We need an internal end wall for the robot's main beams. Each beam is a steel tube with a bore 190 mm square and inner corners of 5 mm radius. The wall goes inside, flush with the sawn end, stays there for good and keeps the end from being pushed out of square.

A removable cover closes the end. It has four countersunk M6 screws on a 130 mm square about the beam's centre, and they reach 8 to 10 mm past the cover. The screws carry only the cover's own weight of about 3 kg. The beams are painted and stand in a dry hall. Six per robot, 120 a year.

A flat plate is enough, since it works in its own plane to hold the tube square. It's laser-cut from 6 mm S235, which welds to the steel tube.

Each plate is cut to the bore of its own beam end, measured beforehand at its narrowest both ways, and is marked for that end. It's 0.4 mm smaller than the bore, which leaves 0.2 mm on each side: it slides in by hand and the gap is still small for the weld. Its corners have a radius 1 mm larger than the bore's, so they clear it. The program takes the measured sizes. It's set here for a true 190 mm bore with 5 mm corners, which gives a plate 189.6 mm square with 6 mm corners.

That one size wouldn't go into every tube. A welded 200 mm tube may be 0.8% undersize, which is 1.6 mm. Its bore is then 188.4 mm, 1.2 mm less than a 189.6 mm plate, and it gets a plate of 188 mm instead. The tube's own weld seam stands up inside it too, and would stop a plate of any of these sizes. The beam tubes' designer is asked to have the seam ground flush over the last 10 mm at each end, which is enough for a 6 mm plate.

The four M6 threads go right through. In 6 mm they have six turns, plenty for a 3 kg cover, and the longer screws can run out behind. A 120 mm hole in the middle takes out about 0.5 kg and leaves 29 mm of plate between its edge and the nearest thread.

The part in OpenSCAD (millimetres):

```openscad
// Beam diaphragm.

$fn = 192;
eps = 0.01;

BOTH = [-1, 1];

BEAM = 200;  // columns, runways and bridge
BEAM_WALL = 5;
// The bore's width, height and corner radius: here a true tube's. Put in each beam end's own, as measured, before its plate is cut
BORE_W = BEAM - 2 * BEAM_WALL;
BORE_H = BEAM - 2 * BEAM_WALL;
BORE_R = BEAM_WALL;
DIAPHRAGM = [BORE_W - 0.4, BORE_H - 0.4];
DIAPHRAGM_T = 6;
COVER_PITCH = 130;
window_d = 120;
tap_d = 6;

radius = BORE_R + 1;

module corners(dx, dy) {
    for (a = BOTH, b = BOTH)
        translate([a * dx / 2, b * dy / 2, 0])
            children();
}

module rectangle_rounded(size, r) {
    offset(r = r)
        offset(delta = -r)
            square(size, center = true);
}

module hole(d, depth) {
    translate([0, 0, -eps])
        cylinder(d = d, h = depth + 2 * eps);
}

difference() {
    linear_extrude(height = DIAPHRAGM_T)
        rectangle_rounded(DIAPHRAGM, radius);

    hole(window_d, DIAPHRAGM_T);
    corners(COVER_PITCH, COVER_PITCH)
        hole(tap_d, DIAPHRAGM_T);
}
```
